The operator watches the cut through this cover and lifts it to change blades. Datum: chamber wall, pan rim, and the edge of the fixed hood on its left.

- Hood: front leans back 5.5 degrees from 398 ahead of the wall; top 320 up; 20 mm rounding between. The lid continues this shape with a small gap.
- Front seal: sponge, 5 high on the rim, to be squeezed 1.5.
- Right end: a separate 5 mm sheet is bonded on, outer face at 286.
- Hinges on top: M4, 19 from the wall, at 37, 81, 207 and 251. Their other leaves lie on the wall, 3 thick. Each hinge holds by 4 N m of friction, and its screws go into a 4 mm stainless bar bonded under the top.
- Handle: two M4, 100 apart, 67 up the front, centred at 144.
- Optional baffle: two M4, 220 and 240 from the wall, at 122.
- Water and slurry inside; lifted by one hand. 100 a year.

It must be clear, light and waterproof, and at this volume a mould is out of the question. Smoked acrylic, 5 mm thick, is laser-cut flat with all its holes, then heated along one line and bent. The single bend has a 15 mm inside radius, which gives the hood's 20 mm outside.

The sheet is 279 mm wide. It starts 2 mm from the hood, so the two never rub, and ends at 281, where the end sheet is bonded to its edge. The rear edge stays 5 mm off the wall, which clears the hinge leaves there by 2 mm.

The front's foot ends 3.5 mm above the rim at its outer edge, which squeezes the 5 mm seal by 1.5. The foot is cut square to the leaning sheet, so its inner edge lies 0.5 mm lower and squeezes the sponge by 2.

About 670 × 279 × 5 mm of acrylic weighs 1.1 kg. The end sheet, the bar and the fittings bring the lid to about 2.3 kg. With the hinges' 8 N m of friction it takes about 30 N at the handle, easy for one hand. The bar spreads that friction over the sheet's width, where it bends the acrylic with about 7 MPa, a load that it bears. The holes are 4.5 mm, with room round each M4 screw, since acrylic cracks from a tight one.

The model, in FreeCAD:

```python
"""Lid.

Sizes are in the machine's frame: x toward the operator, y to the operator's right, z up.
The finished part's origin lies 5 ahead of the wall, 144 right of the hood's edge and 320 above the rim.
"""

import math
import FreeCAD as App
import Part
from FreeCAD import Vector

X, Y, Z = Vector(1, 0, 0), Vector(0, 1, 0), Vector(0, 0, 1)


def pair(half, middle=0):
    return middle - half, middle + half


def tan(degrees):
    return math.tan(math.radians(degrees))


CLEAR = {3: 3.4, 4: 4.5, 5: 5.5, 6: 6.6, 8: 9, 10: 11, 12: 13.5}
TOP = 1200
WALL = 660
PAN_FRONT = 1058
RIM = 880
HOOD_EDGE, LID_EDGE, LID_THICK, LEAN, BROW = -232, 54, 5, 5.5, 20
SEAL_THICK = 5
SEAL_SQUEEZE = 0.3
LID_Y, LID_REAR, LID_FOOT = (HOOD_EDGE + 2 + LID_EDGE) / 2, WALL + 5, RIM + SEAL_THICK * (1 - SEAL_SQUEEZE)
BROW_X = PAN_FRONT - (TOP - LID_FOOT) * tan(LEAN)
SLOPE_AT = App.Placement(Vector(PAN_FRONT, 0, LID_FOOT), App.Rotation(Y, -LEAN))  # the leaning front of hood and lid
LID_AT = Vector(LID_REAR, LID_Y, TOP)
HINGE_KNUCKLE = 8
HINGE_LID_SEATS = [Vector(WALL + HINGE_KNUCKLE / 2 + 15, y, TOP) for hinge in pair(85, LID_Y) for y in pair(22, hinge)]
HANDLE_PITCH = 100
HANDLE_SEATS = [SLOPE_AT.multVec(Vector(0, y, 67)) for y in pair(HANDLE_PITCH / 2, LID_Y)]
BLANKING_SEATS = [Vector(x, -110, TOP) for x in pair(10, 890)]  # two screws shut the holes for an optional baffle


def clear(seats, way, thread, depth):
    """Clearance holes through a sheet whose outer face looks along way."""
    return [Part.makeCylinder(CLEAR[thread] / 2, depth + 2, seat + way, way * -1) for seat in seats]


def brow(rear, thick):
    """Front and top of hood and lid."""
    middle = Vector(BROW_X - BROW * tan((90 - LEAN) / 2), 0, TOP - BROW)

    def bend(radius):
        return [middle + Vector(math.cos(math.radians(a)), 0, math.sin(math.radians(a))) * radius
                for a in (LEAN, (LEAN + 90) / 2, 90)]

    outer, inner = bend(BROW), bend(BROW - thick)
    foot, foot_inside = SLOPE_AT.Base, SLOPE_AT.multVec(Vector(-thick, 0, 0))
    end, end_inside = Vector(rear, 0, TOP), Vector(rear, 0, TOP - thick)
    edges = [
        Part.LineSegment(foot, outer[0]),
        Part.Arc(*outer),
        Part.LineSegment(outer[2], end),
        Part.LineSegment(end, end_inside),
        Part.LineSegment(end_inside, inner[2]),
        Part.Arc(*inner[::-1]),
        Part.LineSegment(inner[0], foot_inside),
        Part.LineSegment(foot_inside, foot),
    ]
    return Part.Face(Part.Wire([edge.toShape() for edge in edges]))


lid = brow(LID_REAR, LID_THICK)
lid.translate(Y * (HOOD_EDGE + 2))
lid = lid.extrude(Y * (LID_EDGE - LID_THICK - HOOD_EDGE - 2))
holes = clear(BLANKING_SEATS + HINGE_LID_SEATS, Z, 4, LID_THICK)
holes += clear(HANDLE_SEATS, SLOPE_AT.Rotation.multVec(X), 4, LID_THICK)
lid = lid.cut(Part.makeCompound(holes))

result = lid.translated(LID_AT * -1)
Part.show(result)
```
